300,000 a year of a paddle for a water turbine that also has to swallow leaves and acorns up to 18 mm. It must catch a jet, and yield when something hard comes through.

The hub turns in a chamber of radius 41.5 mm whose side walls stand 17.2 mm either side of its middle. The rotor can float 0.6 mm sideways. The hub is 34 mm across and 31 long. It offers a keyhole groove parallel to its axis: a round part centred 13 mm from the axis, 5.0 mm across at mid-length and 5.3 at the ends, with a neck 3 mm wide running out to the surface.

The jet carries 2.2 kg/s at 4 m/s and strikes 28 mm from the axis, so a stalled paddle feels 9 N. The water is chlorinated.

A hard blade would jam on the first acorn, so the paddle is polyether TPU of 95 Shore A, injection moulded in one piece; a polyester grade would break down in pool water. It is stiff enough for the jet and can still fold.

The root is 5.2 mm across and 30 long, which the groove grips near its middle. The blade is 2.6 mm thick and passes the 3 mm neck. At the hub's surface the jet's 9 N acts 11 mm out on a section 30 x 2.6 mm, giving about 3 MPa.

The blade reaches a radius of 39.8 mm, 1.7 short of the chamber, and is 30 mm wide, 2.2 short of each wall. Sideways float cannot make it rub.

A cup 4.8 mm deep with a 2 mm floor faces the jet and holds the water longer than a flat blade would. Its sides flare toward the mouth, so it leaves the mould straight.

The part in FreeCAD (millimetres):

```python
"""Turbine paddle. About the hub's axis Z, pointing along X; the cup opens toward the water."""

import math
import FreeCAD as App
import Part
from FreeCAD import Vector

TURBINE_R = 40
PADDLE_HALF = 15
PADDLE_THICK = 2.6
ROOT_R = 13
ROOT_D = 5


def oblong(u0, u1, v0, v1, radius, y):
    corners = []
    for u, v, start in [
        (u1 - radius, v0 + radius, -90),
        (u1 - radius, v1 - radius, 0),
        (u0 + radius, v1 - radius, 90),
        (u0 + radius, v0 + radius, 180),
    ]:
        angles = [math.radians(start + turn) for turn in (0, 45, 90)]
        corners.append([Vector(u + radius * math.cos(a), y, v + radius * math.sin(a)) for a in angles])
    edges = []
    for corner, following in zip(corners, corners[1:] + corners[:1]):
        edges.append(Part.Arc(*corner).toShape())
        edges.append(Part.LineSegment(corner[-1], following[0]).toShape())
    return Part.Wire(edges)


def paddle_cup(mouth, wall=0.0):
    def outline(inset, y):
        return oblong(19.5 + inset, 38.5 - inset, -13 + inset, 13 - inset, 8 - inset, y)

    return Part.makeLoft([outline(wall, mouth), outline(wall + 3.4, wall - 5.5)], True, True)


half = PADDLE_THICK / 2
root = Part.makeCylinder((ROOT_D + 0.2) / 2, 2 * PADDLE_HALF, Vector(ROOT_R, 0, -PADDLE_HALF))
neck = Part.makeBox(19 - ROOT_R, PADDLE_THICK, 2 * PADDLE_HALF, Vector(ROOT_R, -half, -PADDLE_HALF))
blade = Part.Face(oblong(18, TURBINE_R - 0.2, -PADDLE_HALF, PADDLE_HALF, 3, -half)).extrude(Vector(0, PADDLE_THICK, 0))

part = root.fuse(neck).fuse(blade).removeSplitter()
part = part.fuse(paddle_cup(-half)).removeSplitter()
part = part.cut(paddle_cup(half, 2))

result = part.removeSplitter()
Part.show(result)
```
